- One of two uprights on which a robot's lifting carriage runs.
- Datum: the top of its welded foot plate, and the centre line of the guide rail.
- Inner face: a size 20 profile rail, 2,280 mm long, from z 154, with M5 screws every 60 mm from z 184. Its seat must be flat and straight.
- Inner face, z 2,489: the axle of a chain idler, which must move 7 mm up and down under load to tension the chain.
- Outer face: the rack's link plates, with M8 screws 27 mm behind the centre line, 16 mm above and below z 239, 949, 1,949 and 2,479.
- Rear face: a cross beam, with M8 screws at z 114 and 164, and two welded lugs, 12 mm thick, for the carriage's buffers, with their middles at z 390 and 2,452.
- Top end, z 2,558: a cap, whose jack screw holds the idler's block against the pull of the chain.
- The carriage bends the column backward or forward with 160 N m. At the top it may lean 3 mm from this.
- 100 a year, indoors.

Stiffness governs here. A 90 x 40 x 4 tube, with its depth along the bending direction, has about 91 cm⁴. 160 N m at 2.27 m makes it lean about 2.2 mm there and 2.7 mm at its top end, while the stress stays below 10 MPa.

The tube is also a housing. Its 32 mm inner width takes a 30 mm sliding block for the idler, and a 23 mm hole in the inner wall lets that axle's M8 screw move 7 mm each way. The rail's screws reach a threaded bar inside, since a 4 mm wall holds too little thread.

S235 tube is sawn to 2,558 mm and drilled. Welding on the foot and the buffer lugs bends it, so it is then straightened to 0.3 mm, and only afterwards is a strip 26 mm wide ground 0.5 mm deep, from 15 mm below the rail to 15 mm above it. That makes a true seat without machining a whole face. Holes of 11 mm take M8 rivet nuts for the rack links and the cross beam.

The model, in build123d:

```python
"""Right column.

The solid's origin lies mid-tube, on top of the foot plate. The places in the constants and screws count from the robot's origin,
which lies 320 to the left of it, 55 forward and 51 below.
"""

import math
from build123d import *

GROUND = 25
PAD_T = 15
COLUMN_X, COLUMN_W, COLUMN_D, COLUMN_WALL, COLUMN_TOP = 320, 40, 90, 4, 2615
MAST_Y = 55
COLUMN_IN, COLUMN_OUT, COLUMN_BACK = COLUMN_X - COLUMN_W / 2, COLUMN_X + COLUMN_W / 2, MAST_Y + COLUMN_D / 2
MAST_FACING = 0.5
FOOT_PLATE_T = 12
FOOT_T = FOOT_PLATE_T - MAST_FACING
PAD_TOP = GROUND + PAD_T - MAST_FACING
COLUMN_Z = PAD_TOP + FOOT_T
COLUMN_HOLE_Z, CAP_T = 2530, 6
SILL_T = 4
PITCH = 12.7
RUN_LINKS = 192.5
SHAFT_Z = 95
IDLER_Z = SHAFT_Z + RUN_LINKS * PITCH
TAKE_UP = 7
RAIL_Z = 205
RAIL_L = 2280
RAIL_PITCH = 60
RAIL_SEAT_DEPTH, RAIL_SEAT_W, RAIL_SEAT_Z = 0.5, 26, (RAIL_Z - 15, RAIL_Z + RAIL_L + 15)  # ground flat once the column is welded and straightened
RAIL_X = COLUMN_IN + RAIL_SEAT_DEPTH  # the left rail is set to a straightedge, and the right one to it by running the carriage
TUBE = 40
POST_X = 325
RACK_X = POST_X + TUBE / 2
THICK_WASHER = {6: (17, 6.4, 3), 8: (21, 8.4, 4)}  # DIN 7349: outside, bore, thickness
LINK_Z = (290, 1000, 2000, 2530)
LINK_T = 3
LINK_BOLT_Y = 82
LINK_BOLT_Z = 16
LINK_SHIM_T = RACK_X - LINK_T - COLUMN_OUT  # picked from 0.5 to 3.5 to fill each gap, so that the rack leaves the rails' gauge alone
THREAD = {3: (0.5, 3.4), 4: (0.7, 4.5), 5: (0.8, 5.5), 6: (1, 6.6), 8: (1.25, 9), 10: (1.5, 11)}
RIVET_NUT = {4: (6, 3, 9), 8: (11, 5, 14)}  # hole, start of the thread, length as set
UP = (0, 0, 1)
DOWN = (0, 0, -1)
LEFT = (-1, 0, 0)
FORE = (0, -1, 0)
SIDES = (-1, 1)
HERE = Location()
CUT = Mode.SUBTRACT


def facing(point, way, x=None):
    """A place at point whose z points that way."""
    return Location(Plane(point, x_dir=x, z_dir=way))


COLUMN_AT = [Pos(s * COLUMN_X, MAST_Y, COLUMN_Z) for s in SIDES]
RAIL_AT = [facing((s * RAIL_X, MAST_Y, RAIL_Z), (-s, 0, 0), UP) for s in SIDES]


class Screws:
    """Like screws: where their heads bear and which way they point, at each of the places "on" (or on both sides, if paired)."""

    sets = []

    def __init__(self, kind, points, way, on=(HERE,), paired=False, body="base"):
        flips = SIDES if paired else (1,)
        self.enlist(kind, [[place * facing((s * x, y, z), (-s * way[0], -way[1], -way[2])) for x, y, z in points] for place in on for s in flips], body)

    def enlist(self, kind, rows, body):
        self.kind, self.rows = kind, rows
        self.size, self.length = (int(n) for n in kind.split(" M")[1].split("x"))
        self.spots = [spot for row in rows for spot in row]
        first = 1 + sum(len(other.spots) for other in self.sets if other.kind == kind)
        self.names = [[f"{kind}-{first + r * len(row) + k}" for k in range(len(row))] for r, row in enumerate(rows)]
        self.bodies = [body] * len(rows) if isinstance(body, str) else body
        self.sets.append(self)

    def seen_from(self, place):
        return [place.inverse() * spot for spot in self.spots]


class RivetNuts(Screws):
    """What takes a set of screws in the thin wall of a tube, which lies so far under their heads."""

    sets = []

    def __init__(self, screws, under):
        self.enlist(f"Rivet nut M{screws.size}x{RIVET_NUT[screws.size][2]}", [[spot * Pos(0, 0, -under) for spot in row] for row in screws.rows], "base")


RAIL_HOLES = [RAIL_PITCH * (k + 0.5) for k in range(RAIL_L // RAIL_PITCH)]
RAIL_SCREWS = Screws("Cap screw M5x20", [(x, 0, 9) for x in RAIL_HOLES], DOWN, RAIL_AT)
SILL_SCREWS = Screws("Cap screw M8x20", [(COLUMN_X, COLUMN_BACK + SILL_T, z) for z in (165, 215)], FORE, paired=True)
LINK_SCREWS = Screws("Cap screw M8x25", [(RACK_X + THICK_WASHER[8][2], LINK_BOLT_Y, z + s * LINK_BOLT_Z) for z in LINK_Z for s in SIDES], LEFT, paired=True)
LINK_NUTS = RivetNuts(LINK_SCREWS, THICK_WASHER[8][2] + LINK_T + LINK_SHIM_T)
SILL_NUTS = RivetNuts(SILL_SCREWS, SILL_T)


def side_plane(x):
    return Plane.YZ.offset(x)


def level(z):
    return Plane.XY.offset(z)


def rounding(before, corner, after, radius):
    """Start, middle and end of the arc that rounds a corner."""
    u, v = (before - corner).normalized(), (after - corner).normalized()
    half = math.radians(u.get_angle(v)) / 2
    return [corner + u * (radius / math.tan(half)), corner + (u + v).normalized() * (radius / math.sin(half) - radius), corner + v * (radius / math.tan(half))]


def outline(plane, points):
    """A sketch through points (u, v); (u, v, radius) rounds that corner."""
    flat = [Vector(p[0], p[1]) for p in points]
    runs = [rounding(flat[k - 1], flat[k], flat[(k + 1) % len(flat)], p[2]) if len(p) > 2 else [flat[k]] for k, p in enumerate(points)]
    with BuildSketch(plane) as sketch:
        with BuildLine():
            for run, following in zip(runs, runs[1:] + runs[:1]):
                if len(run) > 1:
                    ThreePointArc(*run)
                if (following[0] - run[-1]).length > 1e-6:
                    Line(run[-1], following[0])
        make_face()
    return sketch.sketch


def plate(plane, points, thickness, mode=Mode.ADD):
    extrude(outline(plane, points), amount=thickness, dir=plane.z_dir, mode=mode)


def oblong(u0, u1, v0, v1, radius=None):
    return [(u, v, radius) if radius else (u, v) for u, v in ((u0, v0), (u1, v0), (u1, v1), (u0, v1))]


def boss(d, z0, z1, places=(HERE,), mode=Mode.ADD):
    with Locations(*[place * Pos(0, 0, (z0 + z1) / 2) for place in places]):
        Cylinder(d / 2, abs(z1 - z0), mode=mode)


def bore(d, z0, z1, places=(HERE,)):
    boss(d, z0, z1, places, CUT)


def box_tube(plane, width, height, wall, length, radius=None):
    radius = 1.5 * wall if radius is None else radius
    plate(plane, oblong(-width / 2, width / 2, -height / 2, height / 2, radius), length)
    plate(plane, oblong(wall - width / 2, width / 2 - wall, wall - height / 2, height / 2 - wall, max(radius - wall, 0)), length, CUT)


def clearance_holes(*sets, at=HERE):
    for screws in sets:
        bore(THREAD[screws.size][1], -screws.length, 0, screws.seen_from(at))


def rivet_nut_holes(*sets, at=HERE):
    for nuts in sets:
        bore(RIVET_NUT[nuts.size][0], -nuts.length, 0, nuts.seen_from(at))


at = COLUMN_AT[1]
with BuildPart() as column:
    box_tube(level(0), COLUMN_W, COLUMN_D, COLUMN_WALL, COLUMN_TOP - CAP_T - COLUMN_Z)
    plate(side_plane(-COLUMN_W / 2), oblong(-RAIL_SEAT_W / 2, RAIL_SEAT_W / 2, *(z - COLUMN_Z for z in RAIL_SEAT_Z)), RAIL_SEAT_DEPTH, CUT)
    clearance_holes(RAIL_SCREWS, at=at)
    rivet_nut_holes(LINK_NUTS, SILL_NUTS, at=at)
    bore(THREAD[8][1] + 2 * TAKE_UP, -COLUMN_WALL, 0, [facing((-COLUMN_W / 2, 0, IDLER_Z - COLUMN_Z), LEFT)])
    bore(14, -10, 0, [facing((0, -COLUMN_D / 2, COLUMN_HOLE_Z - COLUMN_Z), FORE)])

result = column.part
```
